This is the arm that squeezes a resuscitation bag in an emergency ventilator, up to 25 times a minute.

Datum: its pivot axis, with the bag to the left. It swings 27 degrees between two cheeks 17.6 mm apart, on two flanged bushes pressed in from both sides: 18 mm outside, flanges 1 mm thick. A crank moves it through a roller 14 mm in diameter and 16 long. The crank's axis lies 52.5 mm left of the pivot and 19 above it, so 55.8 mm away, and its radius is 14 mm; it must be able to turn right round.

The bag is 133 mm across and 198 long, lying parallel to the pivot, with its axis 206 mm left of it and 22 below. It lies in a tray 139 mm wide. The bag pushes back with 78 N at 207 mm from the pivot, or 88 N if the airway is blocked. The roller then presses with up to 310 N. It must not cut the bag. It gets wiped with alcohol. 30 a year.

The load bends this arm in the plane of its swing, so it is printed in solid PETG, standing on the paddle's side edge, with the layers in that plane. I expect about 7 MPa in the chord under the slot with a blocked airway, against about 35 MPa for such a print; this is to be tested.

The web is 15 mm thick. With two 1 mm flanges it leaves 0.6 mm of play between the cheeks. The bushes' seat is reamed after printing.

The roller's centre moves between 55.8 − 14 = 41.8 and 55.8 + 14 = 69.8 mm from the pivot. The slot's centres run from 38.5 to 78 mm, so the crank can turn right round. Its width is 14.3 mm for the 14 mm roller.

The paddle is 98 mm wide and 8 thick, curved to a mean radius of 85 mm with its round side to the bag. Its edges are rounded by 3.5 mm, and 25 mm blends carry the load into the web. Three windows save material.

The part in CadQuery (millimetres):

```python
"""Lever, about its pivot axis, which is z. It is drawn with the slot level; in the ventilator the slot rises to the left by 6 to 33 degrees."""

import math
import cadquery as cq

LEVER_T = 15
BUSH_D = 18
LEAD_IN = 0.5
HUB_R = 17.5
LEVER_BACK = [(-20, 16.5), (-37, 18), (-60, 23.5), (-83, 32), (-106, 40), (-128, 42.5), (-152, 41), (-174, 36.5), (-195, 26), (-211, 9), (-226, -13), (-244, -32)]
LEVER_BELLY = [(-21, -17.5), (-45, -19.5), (-71, -21), (-91, -18), (-112, -8), (-128, -4), (-142, -6.5), (-155, -15.5), (-162, -28), (-162, -46)]
LEVER_WINDOWS = [[(-203, -8.5), (-171, -9.5), (-171.5, 17)], [(-153.5, 15), (-153, 5), (-142.5, 5.5)], [(-138.5, 27), (-107, 1), (-93, 20.5)]]  # centres of their corners
LEVER_WINDOW_R = 5
SLOT_NEAR, SLOT_FAR, SLOT_W, SLOT_CORNER = 38.5, 78, 14.3, 4.5
PADDLE_AT, PADDLE_R, PADDLE_T, PADDLE_W, PADDLE_EDGE = (-191, 33.5), 85, 8, 98, 3.5  # an arc about that point
PADDLE_FROM, PADDLE_ARC = 225, 79
FLARE_R = 25  # blend from the lever's sides into the paddle


def polar(r, angle, centre=(0, 0)):
    return centre[0] + r * math.cos(math.radians(angle)), centre[1] + r * math.sin(math.radians(angle))


face = PADDLE_R - PADDLE_T / 2  # the paddle's hollow side
back_face = PADDLE_R + PADDLE_T / 2
paddle_mid = PADDLE_FROM + PADDLE_ARC / 2
paddle_to = PADDLE_FROM + PADDLE_ARC
round_paddle = cq.Plane(
    origin=(*PADDLE_AT, 0),
    xDir=(*polar(1, PADDLE_FROM), 0),
    normal=(*polar(1, PADDLE_FROM - 90), 0),
)

# the lever's thickness, with its blend into the paddle
foot = LEVER_T / 2 + FLARE_R
blend = (
    cq.Workplane(round_paddle)
    .moveTo(face - FLARE_R, LEVER_T / 2)
    .lineTo(face - FLARE_R, -LEVER_T / 2)
    .threePointArc(polar(FLARE_R, 45, (face - FLARE_R, -foot)), (face, -foot))
    .lineTo(PADDLE_R + 1, -foot)
    .lineTo(PADDLE_R + 1, foot)
    .lineTo(face, foot)
    .threePointArc(polar(FLARE_R, -45, (face - FLARE_R, foot)), (face - FLARE_R, LEVER_T / 2))
    .close()
    .revolve(PADDLE_ARC, (0, 0, 0), (0, 1, 0))
)
web = (
    cq.Workplane("XY")
    .box(300, 120, LEVER_T, centered=(False, True, True))
    .translate((HUB_R + 1 - 300, 0, 0))
    .union(blend)
)

paddle = (
    cq.Workplane("XY")
    .workplane(offset=-PADDLE_W / 2)
    .moveTo(*polar(back_face, PADDLE_FROM, PADDLE_AT))
    .threePointArc(polar(back_face, paddle_mid, PADDLE_AT), polar(back_face, paddle_to, PADDLE_AT))
    .threePointArc(
        polar(PADDLE_T / 2, paddle_to + 90, polar(PADDLE_R, paddle_to, PADDLE_AT)),
        polar(face, paddle_to, PADDLE_AT),
    )
    .threePointArc(polar(face, paddle_mid, PADDLE_AT), polar(face, PADDLE_FROM, PADDLE_AT))
    .threePointArc(
        polar(PADDLE_T / 2, PADDLE_FROM - 90, polar(PADDLE_R, PADDLE_FROM, PADDLE_AT)),
        polar(back_face, PADDLE_FROM, PADDLE_AT),
    )
    .close()
    .extrude(PADDLE_W)
    .faces("|Z")
    .edges()
    .fillet(PADDLE_EDGE)
)

outline = (
    cq.Sketch()
    .spline([(0, HUB_R), *LEVER_BACK])
    .spline([(0, -HUB_R), *LEVER_BELLY])
    .arc((0, HUB_R), (HUB_R, 0), (0, -HUB_R))
    .arc(LEVER_BELLY[-1], polar(PADDLE_R, paddle_mid, PADDLE_AT), LEVER_BACK[-1])
    .assemble()
)
lever = (
    cq.Workplane("XY")
    .workplane(offset=-PADDLE_W / 2)
    .placeSketch(outline)
    .extrude(PADDLE_W)
    .intersect(web)
    .union(paddle)
)

for corners in LEVER_WINDOWS:
    window = (
        cq.Workplane("XY")
        .workplane(offset=-LEVER_T)
        .polyline(corners)
        .close()
        .offset2D(LEVER_WINDOW_R)
        .extrude(2 * LEVER_T)
    )
    lever = lever.cut(window)

slot = (
    cq.Workplane("XY")
    .workplane(offset=-LEVER_T)
    .moveTo(-SLOT_FAR, SLOT_W / 2)
    .threePointArc((-SLOT_FAR - SLOT_W / 2, 0), (-SLOT_FAR, -SLOT_W / 2))
    .lineTo(-SLOT_NEAR + SLOT_W / 2, -SLOT_W / 2)
    .lineTo(-SLOT_NEAR + SLOT_W / 2, SLOT_W / 2)
    .close()
    .extrude(2 * LEVER_T)
    .edges("|Z and >X")  # its near end is squarer
    .fillet(SLOT_CORNER)
)
bush = cq.Workplane("XY").workplane(offset=-LEVER_T).circle(BUSH_D / 2).extrude(2 * LEVER_T)
lever = (
    lever.cut(slot)
    .cut(bush)
    .edges("%CIRCLE")
    .filter(lambda e: abs(e.radius() - BUSH_D / 2) < 1e-3)
    .chamfer(LEAD_IN)
)

result = lever
```
